In a hubless underwater thruster the motor's rotor is a ring, and this piece inside it moves the water. The ring has a bore of 114.6 mm that runs from a ledge, 24 mm on one side of the motor's middle plane, to the ring's open end 34 mm on the other side. The ledge and the ducts before and behind have a bore of 110 mm. It must give 60 N at about 1,700 rpm, equally well in both directions, for up to 2 N m. It runs in sea water with weed and sand. There is no shaft and nothing to hold on to in the middle. 24 a year.

With no shaft, the blades must hang from the rim. I print five of them in one piece with a sleeve of 114 mm outside and 110 mm inside, 58 mm long. It fills the recess up to the ledge, so the duct runs on without a step, and 0.3 mm all round takes the glue. Twisted blades inside a ring would be awkward to mill, and 24 a year pay for no mould; sintered PA12 needs neither.

Each blade is widest at the rim, where its load gathers: about 55 mm of chord, measured along the sleeve's bore, and 5 mm of thickness. Its outermost section is drawn flat, 58 mm wide, and the round sleeve trims its ends. At its inner end it is 6 × 1.8 mm. One blade takes about 15 N, some 15 mm from the rim, which bends its root with only about 2 MPa.

The section is the same on both faces and edges, so it pushes alike both ways. The pitch is 110 mm throughout. The blades end at a radius of 11 mm and leave an open centre that weed can pass.

The part in build123d (millimetres):

```python
"""Impeller."""

import math
from build123d import *

BORE = 110
RING_HALF = 24
RING_BEARING = (120, 136, 8)
ROTOR_END = RING_HALF + RING_BEARING[2] + 2
SLEEVE_OD = 114
RING_BLADE, RING_PITCH = [(57, 58, 5), (46, 52, 4.5), (34, 40, 3.5), (22, 24, 2.6), (11, 6, 1.8)], 110  # radius, chord, thickness
BLADE_EDGE = 1.2
X = Vector(1, 0, 0)
Y = Vector(0, 1, 0)


def section(*points):
    """Half a section, radius and height, to revolve about Z."""
    with BuildSketch(Plane.XZ) as sketch:
        Polygon(*points, align=None)
    return sketch.sketch


def ring_section(inner, outer, z0, z1):
    return section((inner / 2, z0), (outer / 2, z0), (outer / 2, z1), (inner / 2, z1))


def blade(rows, pitch):
    """A symmetrical blade along x, twisted to one pitch, so that it pushes alike both ways."""
    with BuildPart() as part:
        for radius, chord, thickness in rows:
            with BuildSketch(Plane(X * radius, Y.rotate(Axis.X, math.degrees(math.atan2(pitch, 2 * math.pi * radius))), X)):
                with BuildLine():
                    for k in (1, -1):
                        ThreePointArc((-chord / 2, k * BLADE_EDGE / 2), (0, k * thickness / 2), (chord / 2, k * BLADE_EDGE / 2))
                        Line((k * chord / 2, -BLADE_EDGE / 2), (k * chord / 2, BLADE_EDGE / 2))
                make_face()
        loft()
    return part.part


with BuildPart() as impeller:
    one = blade(RING_BLADE, RING_PITCH)
    with PolarLocations(0, 5):
        add(one)
    Cylinder(BORE / 2 + 1, 2 * RING_HALF, mode=Mode.INTERSECT)
    revolve(ring_section(BORE, SLEEVE_OD, -RING_HALF, ROTOR_END), Axis.Z)

result = impeller.part
```
